Four polished stainless rods, 12 mm in diameter, link the two moving ends of our air-driven pump. Each slides in a bearing that also parts two air chambers, one at 0.5 MPa while the other is vented. Design that bearing; we use 2,400 a year.

It sits in a slot in the PTFE pump body. From the slot's floor to the steel ring that closes it is 50.15 mm. The slot is 22 mm wide and 23.4 mm long, the long way pointing to the pump's axis. The rod leaves through a 13.5 mm hole in the floor and a 14 mm hole in the ring.

When hot, the body carries the slot 0.4 mm outward past the rod, and the rod mustn't bind. The slots' flanks centre the moving set, about 6 kg or 60 N on four bearings.

Seals are O-rings 12 x 2 on the rod and 15 x 2 on the slot's floor. Strokes are 17.5 mm, about 155 a minute, day and night, at 0 to 60 °C. Grease is renewed only at the yearly overhaul.

The bearing must guide the rod closely across the slot and still drift along it. An outside of 21.9 mm leaves 0.1 mm between the flanks and about 0.7 mm either way lengthwise, more than the 0.4 mm of heat movement.

It is turned from a filled PTFE bearing grade, which slides on polished steel with little grease and grows with the body around it. The bore is 12.1 mm. At 50 mm long it starts with 0.15 mm of end play, so that the closing ring doesn't clamp it. The clamped body creeps and may use this up, which has to be tested.

The rod's O-ring lies in a groove 15.5 mm across. That leaves 1.75 mm for a 2 mm cord, a squeeze of 12.5%, kept low because it rubs on every stroke. A second groove beside it, 6 mm long, stores grease.

Air could also pass round the outside, so the end face has a groove 1.35 mm deep for the other O-ring. With the end play its cord has 1.5 mm, a squeeze of 25%, and it can slide over the floor with the bearing.

The part in OpenSCAD (millimetres):

```openscad
// Seal bearing.

$fn = 96;

BEARING_RING = [15, 2];
GROOVE = [2.7, 1.5];  // width and depth for a 2 mm O-ring
ROD_D = 12;
BEARING_D = 22;
BEARING_L = 50;
BEARING_EDGE = 0.3;
BEARING_FIT = 0.1;
BEARING_END_PLAY = 0.15;
BEARING_BORE = ROD_D + BEARING_FIT;
ROD_GROOVE_D = 15.5;
ROD_GROOVE_Z = 8;
GREASE_D = 13;  // a store of PFPE grease beside the rod's O-ring
GREASE_Z = [11, 17];
eps = 0.01;

// Half section of a ring, between two diameters and two heights.
module ring(bore, d, z0, z1) {
    translate([bore / 2, z0])
        square([(d - bore) / 2, z1 - z0]);
}

// Half section of the sleeve, with all four edges chamfered.
module sleeve(bore, d, length, edge) {
    hull() {
        ring(bore + 2 * edge, d - 2 * edge, 0, length);
        ring(bore, d, edge, length - edge);
    }
}

// O-ring's groove in the end face, which stands gap off its mate.
module face_groove(o_ring, gap = 0) {
    middle = o_ring[0] + o_ring[1];
    ring(middle - GROOVE[0], middle + GROOVE[0], -eps, GROOVE[1] - gap);
}

width = GROOVE[0];

rotate_extrude()
    difference() {
        sleeve(BEARING_BORE, BEARING_D - BEARING_FIT, BEARING_L, BEARING_EDGE);
        ring(BEARING_BORE - 2 * eps, ROD_GROOVE_D, ROD_GROOVE_Z - width / 2, ROD_GROOVE_Z + width / 2);
        ring(BEARING_BORE - 2 * eps, GREASE_D, GREASE_Z[0], GREASE_Z[1]);
        face_groove(BEARING_RING, BEARING_END_PLAY);
    }
```
